Inside a toy robot's head, one frame holds the cell, loudspeakers and main board over two hip servos. Datum: middle of the head's underside; y rearward, z up, in mm.
- Servos, fixed below: x ±9.9 to ±22.1, y −14.7 to 8.1, top z 26.7. The frame is lowered over them; their leads leave rearward.
- Base posts at (±25.5, ±18): 4.4 across at the top, z 12.5, for 2 × 8 screws. Base floor: z 2.
- Cell 8 × 25 × 41.5, upright at y −1.3, from z 4.9, in foam 1.7 a side; lead at the lower rear. It goes in from above.
- Speakers 28 × 5, facing outward at z 34, rims at x ±28.9.
- Board underside z 49; 2 mm screws at (±17, −12.9), (±12.8, 12.9).
- Hood latches pull up at y −15.4 to −10.6: barb tops z 46.85, tips x ±23.5, about 39 N each.
- A wiring harness passes up behind the cell.
- Yearly need: 60,000.

Everything here stacks around the servos, so the frame is a box 47.2 × 32.4 mm, from z 17 to 44, with a deck at z 27.1 that clears the servos by 0.4 mm. I mould it in ABS with walls of about 1.1 to 1.4 mm. The well's front wall reaches 1.8 mm, and the rings of the speaker seats 2.5 mm, so the rings cool last and may sink. The core forms the servo pockets from below, and the cavity forms the bays and the cell's well from above.

The well is 11.7 × 26.7 mm at its mouth and drops between the servos to z 2.6, just over the base's floor. A 3.4 mm slot down its rear wall lets the cell's lead be laid in with the plug outside.

Each speaker sits in a round seat 30.8 mm across, formed by a slide, with a notch to the rear for its wires. Footings 6.8 mm across stand on webs and fit 1 mm over the posts.

The latches pull on lugs that overlap their barbs by 0.7 mm. A rib ties each lug's post to the nearest board boss, so the post doesn't lean under the pull.

CAD program (build123d, mm):

```python
"""Chassis."""

import math
from build123d import *

SIDES = (-1, 1)  # the robot's right and left
DRAFT = 0.5  # ribs, bosses and pockets
SKIN_DRAFT = 1
RIB = 1.2
PLAY = 0.1  # a side, between mouldings
LEAD_IN = 0.3
BOSS_D, PILOT_D, PILOT_DEPTH, SCREW_HOLE = 4.4, 1.6, 5, 2.2  # 2 mm thread-forming screws
HEAD_ROOM_D = 4.4  # counterbore for a 2 mm pan head
HIP_X, HIP_Y = 16, 2  # hip axes from the middle of the head
SERVO_L, SERVO_W, SERVO_AXIS = 22.8, 12.2, 6.1  # case; output from its nearer end
SERVO_UP, SERVO_DOWN = 6.8, 15.9  # case above and below the lugs' underside with the output up; here the servo stands output down
SERVO_COLLAR_H = 4
SERVO_LONG = SERVO_L - SERVO_AXIS
SERVO_TOP = SERVO_UP + SERVO_COLLAR_H
LOCK_YS = (-15.4, -10.6)
LOCK_BARB = 0.85
LOCK_Z = 47
LOCK_NOSE = 1.5
EAR_Z = 34
CHASSIS_X, CHASSIS_Y, SKIRT_Z, CHASSIS_TOP, CHASSIS_WALL = 23.6, 16.2, 17, 44, 1.4
SERVO_PLAY, DECK_PLAY = 0.3, 0.4  # the hip servos are screwed to the base, and their pockets pass over them
DECK_Z = SERVO_TOP + SERVO_DOWN + DECK_PLAY
WELL_X, WELL_YS, WELL_FOOT = 5.85, (-14.65, 12.05), 2.6  # the cell's well, at its mouth
BAY_X, BAY_OUT = WELL_X + RIB, 22.3
CELL_SLOT = 3.4  # down the well's rear wall: the cell's lead is laid in and its plug stays outside
FOOTING_X, FOOTING_Y, FOOTING_D, FOOTING_ZS, FOOTING_SEAT, FOOTING_WEB = 25.5, 18, 6.8, (11.5, 21), 14.5, 8
SPIGOT = 1  # the base's posts enter the chassis' footings
SPEAKER_X, SEAT_D, SEAT_BORE, SEAT_VENT, SEAT_NOTCH = 28.9, 30.8, 26, 9, 3
MAIN_SCREWS = [(s * x, y) for s in SIDES for x, y in ((17, -12.9), (12.8, 12.9))]
FOOTINGS = [(s * FOOTING_X, t * FOOTING_Y) for s in SIDES for t in SIDES]
MAIN_Z = 49
SPEAKER_D = 28
SPEAKER_GASKET = 0.6
SPEAKER_SHEET = 0.5


def slope(height, angle=DRAFT):
    """What a wall of that height loses to its draft."""
    return height * math.tan(math.radians(angle))


def about(middle, size):
    return middle - size / 2, middle + size / 2


def level(z, down=False):
    return Plane((0, 0, z), (1, 0, 0), (0, 0, -1 if down else 1))


def upright(y, back=False):
    """The XZ plane at y, facing the front or the back."""
    return Plane((0, y, 0), (1, 0, 0), (0, 1 if back else -1, 0))


def flip(plane):
    return -1 if plane.y_dir.Y + plane.y_dir.Z < 0 else 1


def area(plane, us, vs, r=0, r_far=None):
    """A rectangle between two x and two y (or z); r rounds its near corners and r_far the others."""
    with BuildSketch() as sketch:
        with Locations((sum(us) / 2, flip(plane) * sum(vs) / 2)):
            Rectangle(abs(us[1] - us[0]), abs(vs[1] - vs[0]))
        for v, radius in zip(vs, (r, r if r_far is None else r_far)):
            if radius:
                fillet([c for c in sketch.vertices() if abs(c.Y - flip(plane) * v) < 1e-6], radius)
    return sketch.sketch.moved(plane.location)


def discs(plane, d, places):
    with BuildSketch() as sketch:
        with Locations(*[(u, flip(plane) * v) for u, v in places]):
            Circle(d / 2)
    return sketch.sketch.moved(plane.location)


def pilots(plane, places, depth, d=PILOT_D):
    """Holes for thread-forming screws, with their lead-in."""
    with BuildPart() as holes:
        extrude(discs(plane, d, places), depth, taper=DRAFT)
        extrude(discs(plane, d + 2 * LEAD_IN, places), 1.5 * LEAD_IN, taper=45)
    return holes.part


def grown(span, by):
    return span[0] - by, span[1] + by


def sided(side, span):
    return side * span[0], side * span[1]


LOCK_POST_X = CHASSIS_X - slope(CHASSIS_TOP - SKIRT_Z)
SERVO_FRONT, SERVO_OUTER = HIP_Y - SERVO_LONG - SERVO_PLAY, HIP_X + SERVO_W / 2 + SERVO_PLAY


def servo_room(side):
    """Under the deck, open below and to the rear."""
    lean = slope(DECK_Z - SKIRT_Z)
    with BuildPart() as room:
        extrude(area(level(SKIRT_Z), sided(side, grown((BAY_X, SERVO_OUTER), lean)), (SERVO_FRONT - lean, CHASSIS_Y + 2 * lean)), DECK_Z - SKIRT_Z, taper=DRAFT)
        mouth = sided(side, (BAY_X + 1, SERVO_OUTER + lean + LEAD_IN)), (SERVO_FRONT - lean - LEAD_IN, FOOTING_Y - FOOTING_WEB - 1)
        extrude(area(level(SKIRT_Z), *mouth), 2 * LEAD_IN, taper=45)
    return room.part


def boss_cores():
    """Lighten the board's bosses from below."""
    with BuildPart() as cores:
        extrude(discs(level(DECK_Z), SCREW_HOLE + 0.2, MAIN_SCREWS), MAIN_Z - PILOT_DEPTH - CHASSIS_WALL - DECK_Z, taper=DRAFT)
    return cores.part


def cell_well():
    with BuildPart() as well:
        extrude(area(level(CHASSIS_TOP, down=True), (-WELL_X, WELL_X), WELL_YS, 0.6), CHASSIS_TOP - WELL_FOOT - RIB, taper=DRAFT)
        extrude(area(level(CHASSIS_TOP, down=True), about(0, CELL_SLOT), (0, CHASSIS_Y)), CHASSIS_TOP - WELL_FOOT - RIB, taper=DRAFT)
    return well.part


def footing_bores():
    with BuildPart() as bores:
        extrude(discs(level(FOOTING_ZS[1], down=True), HEAD_ROOM_D - 0.1, FOOTINGS), FOOTING_ZS[1] - FOOTING_SEAT, taper=DRAFT)
    return bores.part


def seat_plane(side, x):
    return Plane((side * x, 0, EAR_Z), (0, 1, 0), (side, 0, 0))


bay_floor, bay_top, bay_y = DECK_Z + CHASSIS_WALL, EAR_Z + SEAT_D / 2, CHASSIS_Y - CHASSIS_WALL
well_rear = WELL_YS[1] + CHASSIS_WALL
with BuildPart() as chassis:
    with BuildSketch(level(SKIRT_Z)):
        RectangleRounded(2 * CHASSIS_X, 2 * CHASSIS_Y, 0.8)
        with Locations((0, well_rear)):  # duct for the harness
            Rectangle(2 * (BAY_X - CHASSIS_WALL - 0.2), CHASSIS_Y, align=(Align.CENTER, Align.MIN), mode=Mode.SUBTRACT)
    extrude(amount=CHASSIS_TOP - SKIRT_Z, taper=DRAFT)
    extrude(area(level(SKIRT_Z, down=True), about(0, 2 * BAY_X - 0.3), (0.2 - CHASSIS_Y, well_rear - 0.2), 1.5), SKIRT_Z - WELL_FOOT, taper=DRAFT)
    for side in SIDES:
        with BuildSketch(seat_plane(side, BAY_OUT - LEAD_IN)):
            Circle(SEAT_D / 2)
        extrude(amount=SPEAKER_X - BAY_OUT + LEAD_IN, taper=SKIN_DRAFT)
        for depth, d in ((SPEAKER_GASKET + SPEAKER_SHEET, SPEAKER_D + 2 * PLAY), (SPEAKER_X - CHASSIS_X, SEAT_BORE)):
            with BuildSketch(seat_plane(-side, -SPEAKER_X)):
                Circle(d / 2)
            extrude(amount=depth, taper=SKIN_DRAFT, mode=Mode.SUBTRACT)
        with BuildSketch(seat_plane(-side, -SPEAKER_X)):  # the speaker's leads leave to the rear
            with Locations((SEAT_BORE / 2 + 1, 0)):
                Rectangle(2 * SEAT_NOTCH - 1, SEAT_NOTCH)
        extrude(amount=SPEAKER_X - CHASSIS_X, taper=SKIN_DRAFT, mode=Mode.SUBTRACT)
        with BuildSketch(seat_plane(side, CHASSIS_X)):
            Circle(SEAT_VENT / 2)
        extrude(amount=-2 * CHASSIS_WALL, mode=Mode.SUBTRACT)
        for end in SIDES:  # footings, each on a web from the side wall
            for top, down in zip(FOOTING_ZS, (True, False)):
                plane = level(SKIRT_Z, down)
                extrude(discs(plane, FOOTING_D, [(side * FOOTING_X, end * FOOTING_Y)]), abs(top - SKIRT_Z), taper=DRAFT)
                extrude(area(plane, sided(side, (SERVO_OUTER + 0.2, FOOTING_X)), sided(end, (FOOTING_Y - FOOTING_D / 2 - 0.1, FOOTING_Y))), abs(top - SKIRT_Z), taper=DRAFT)
            extrude(area(level(SKIRT_Z, down=True), sided(side, (SERVO_OUTER + 0.2, CHASSIS_X)), sided(end, (FOOTING_Y - FOOTING_WEB, FOOTING_Y))), SKIRT_Z - FOOTING_ZS[0], taper=DRAFT)
        add(servo_room(side), mode=Mode.SUBTRACT)
        extrude(area(level(bay_top, down=True), sided(side, (BAY_X - 0.1, BAY_OUT)), (-bay_y, bay_y), 0.8), bay_top - bay_floor, taper=DRAFT, mode=Mode.SUBTRACT)
        boss_x, boss_y = MAIN_SCREWS[2]  # the lug for the hood's latch, on a post that a rib ties to the board's boss
        lug_top = LOCK_Z + LOCK_NOSE
        extrude(area(level(CHASSIS_TOP), sided(side, (BAY_OUT, LOCK_POST_X)), LOCK_YS), lug_top - CHASSIS_TOP, taper=DRAFT)
        extrude(area(level(bay_floor), sided(side, (boss_x + PILOT_D, BAY_OUT + 0.6)), about(boss_y, RIB + 0.1)), lug_top - bay_floor, taper=DRAFT)
        with BuildSketch(upright(sum(LOCK_YS) / 2)):
            lug = [(LOCK_POST_X - 0.2, LOCK_Z), (LOCK_POST_X + LOCK_BARB, LOCK_Z), (LOCK_POST_X + LOCK_BARB, LOCK_Z + 0.3), (LOCK_POST_X - 0.2, lug_top)]
            Polygon(*[(side * x, z) for x, z in lug][::side], align=None)
        extrude(amount=(LOCK_YS[1] - LOCK_YS[0]) / 2 - PLAY, both=True)
    extrude(discs(level(bay_floor), BOSS_D + 0.4, MAIN_SCREWS), MAIN_Z - bay_floor, taper=DRAFT)
    add(pilots(level(MAIN_Z, down=True), MAIN_SCREWS, PILOT_DEPTH), mode=Mode.SUBTRACT)
    add([boss_cores(), cell_well(), footing_bores()], mode=Mode.SUBTRACT)
    extrude(discs(level(FOOTING_ZS[0]), BOSS_D + 0.3, FOOTINGS), SPIGOT, taper=5, mode=Mode.SUBTRACT)
    extrude(discs(level(FOOTING_ZS[0]), SCREW_HOLE, FOOTINGS), FOOTING_SEAT - FOOTING_ZS[0], mode=Mode.SUBTRACT)

result = chassis.part
```
